The battery pack of our drone slides in from the tail and must click home and stay. A thumb under the belly releases it, at 3 to 8 N. You design the latch under the pack.

Datum: the pack's front face, centreline and underside, mm. A recess in the underside, 19 wide, runs from 29.5 to 66.8 aft. It is 1.7 deep up to 39, for fixing you, then 3 deep. Two 2.1 holes at x ±5, 34.5 aft, are there to locate you. The battery cell lies just above the recess and must never be pressed.

The belly has two fixed catches, from x 5 to 11 either side. Their front faces stand 57.9 aft, their tops are 0.2 below the pack, and they slope down toward the tail. The thumb reaches in through a round scallop, radius 9.5, centred 68 aft. The belly's surface there is 2.5 below the pack.

Expect a few thousand operations. 100,000 a year.

A sprung ABS tongue does this in one moulding, with no steel spring. Its root is 9 mm long and is welded into the shallow end of the recess. Two pegs place it, and four small ridges melt to make the weld.

The free part is 27 mm long, 18 mm wide and 1.7 mm thick. Two barbs hang from it and overlap the catches by 1 mm, with 0.3 mm of play. Their front sides slope, so they ride over the catches as the pack goes in. Their rear sides are square and hold. I estimate 5 to 6 N at the thumb to lift them clear.

At about 7 N the tongue lies against the recess's roof, so the cell is never touched and the root stays near 7 × 25 / 8.7 = 20 MPa. The end is thinned from above to give it that travel.

The thumb pad fills the front of the scallop. Three ridges give grip and end level with the belly.

The part in FreeCAD (millimetres):

```python
"""Pack latch. Y runs aft from a point 27 behind the pack's front face; Z runs up, with the pack's underside at 6.5."""

import math
import FreeCAD as App
import Part
from FreeCAD import Vector

THIN_WALL = 1.0
RIDGE_WIDTH, RIDGE_HEIGHT = 0.5, 0.3  # energy directors, which melt in an ultrasonic weld
SCALLOP_Y, SCALLOP_R = 41, 9.5
PACK_FLOOR = 6.5
LATCH_START, LATCH_ROOT, LATCH_KNEE, LATCH_END, LATCH_HALF = 3, 12, 31, 39.2, 9
LATCH_THICK = 1.7
LATCH_TIP_Z = 7.3
LATCH_PAD_Z = 4.9
LATCH_PEG, LATCH_PEG_D, LATCH_RIDGES = (5, 7.5), 2, (2, 8)
GRIP_Y, GRIP_PITCH = 33.4, 1.8
BARB_X = (5.5, 8.5)
BARB_Y = 30.6
BARB_Z = 5.3


def slope(angle):
    return math.tan(math.radians(angle))


def rect(x0, x1, y0, y1, r=0):
    return [(x0, y0, r), (x1, y0, r), (x1, y1, r), (x0, y1, r)]


def pad(at, width, length, r=0):
    return rect(at[0] - width / 2, at[0] + width / 2, at[1] - length / 2, at[1] + length / 2, r)


def whole(half):
    """A symmetric outline from its right half."""
    return [*half, *((-x, *rest) for x, *rest in reversed(half))]


def both(*solids):
    """Left and right."""
    return [*solids, *(s.mirror(Vector(0, 0, 0), Vector(1, 0, 0)) for s in solids)]


def corners(points):
    """Each corner of a closed outline: its place, the directions into and out of it, and its radius."""
    spots = [Vector(x, y, 0) for x, y, r in points]
    for k, p in enumerate(points):
        following = spots[(k + 1) % len(spots)]
        yield spots[k], (spots[k] - spots[k - 1]).normalize(), (following - spots[k]).normalize(), p[2]


def inset(points, by):
    """A convex, counter-clockwise outline moved inward; its corner radii follow."""
    out = []
    for p, a, b, r in corners(points):
        q = p + Vector(0, 0, 1).cross(a + b) * (by / (1 + a.dot(b)))
        out.append((q.x, q.y, r and r - by))
    return out


def outline(points, z):
    """A wire at height z from corners (x, y, radius)."""
    up = Vector(0, 0, z)
    runs = []
    for p, a, b, r in corners(points):
        half = a.getAngle(b) / 2
        reach = r * math.tan(half)
        middle = p + (b - a).normalize() * (r / math.cos(half) - r)
        runs.append((p - a * reach + up, middle + up, p + b * reach + up, r))
    edges = []
    for (start, middle, end, r), following in zip(runs, [*runs[1:], runs[0]]):
        if r:
            edges.append(Part.Arc(start, middle, end).toShape())
        edges.append(Part.makeLine(end, following[0]))
    return Part.Wire(edges)


def prism(points, root, tip, draft=0):
    """An extrusion that narrows from its root to its tip by the draft."""
    if not draft:
        return Part.Face(outline(points, root)).extrude(Vector(0, 0, tip - root))
    narrowed = inset(points, abs(tip - root) * slope(draft))
    return Part.makeLoft([outline(points, root), outline(narrowed, tip)], True, True)


def across(points, x0, x1):
    """An outline in (y, z), extruded along X."""
    wire = Part.makePolygon([Vector(x0, y, z) for y, z in [*points, points[0]]])
    return Part.Face(wire).extrude(Vector(x1 - x0, 0, 0))


def thumb_pad(z0, z1, by=0):
    """The latch's pad, which fills the scallop in the belly."""
    disc = Part.makeCylinder(SCALLOP_R - 0.4 - by, z1 - z0, Vector(0, SCALLOP_Y, z0))
    return disc.common(Part.makeBox(24, LATCH_END - by, z1 - z0, Vector(-12, 0, z0)))


def thumb_pocket():
    return thumb_pad(LATCH_PAD_Z + THIN_WALL, 12, 1.1)


def make_pack_latch():
    """Sprung tongue, welded by its root under the tray; its two barbs drop behind the catches in the belly."""
    top = PACK_FLOOR + LATCH_THICK
    side = [(LATCH_START, 0), (LATCH_START, top), (LATCH_KNEE, top), (LATCH_END, LATCH_TIP_Z), (LATCH_END, 0)]
    latch = prism(rect(-LATCH_HALF, LATCH_HALF, LATCH_START, GRIP_Y + GRIP_PITCH, 0.5), PACK_FLOOR, top)
    latch = latch.fuse(thumb_pad(LATCH_PAD_Z, top)).removeSplitter()
    latch = latch.common(across(side, -12, 12))

    parts = [prism(whole([(3.2, GRIP_Y - 1, 0.5), (4.9, LATCH_END - 0.5, 0.5)]), LATCH_PAD_Z, LATCH_PAD_Z - 0.3, 20)]  # the grip's raised field
    for k in range(3):
        y, z = GRIP_Y + k * GRIP_PITCH, LATCH_PAD_Z - 0.3
        parts.append(across([(y - 0.55, z), (y - 0.3, z - 0.6), (y + 0.3, z - 0.6), (y + 0.55, z)], -2.8 - 0.55 * k, 2.8 + 0.55 * k))
    parts += both(across([(BARB_Y, PACK_FLOOR), (BARB_Y, BARB_Z), (BARB_Y - 0.7, BARB_Z), (BARB_Y - 3.2, PACK_FLOOR)], *BARB_X))
    parts += both(Part.makeCone(LATCH_PEG_D / 2, LATCH_PEG_D / 2 - THIN_WALL * slope(3), THIN_WALL, Vector(*LATCH_PEG, top)))
    parts += both(*(prism(pad((x, LATCH_PEG[1]), RIDGE_WIDTH, LATCH_ROOT - LATCH_START - 0.6), top, top + RIDGE_HEIGHT, 30) for x in LATCH_RIDGES))
    return latch.multiFuse(parts).cut(thumb_pocket()).removeSplitter()


result = make_pack_latch()
Part.show(result)
```
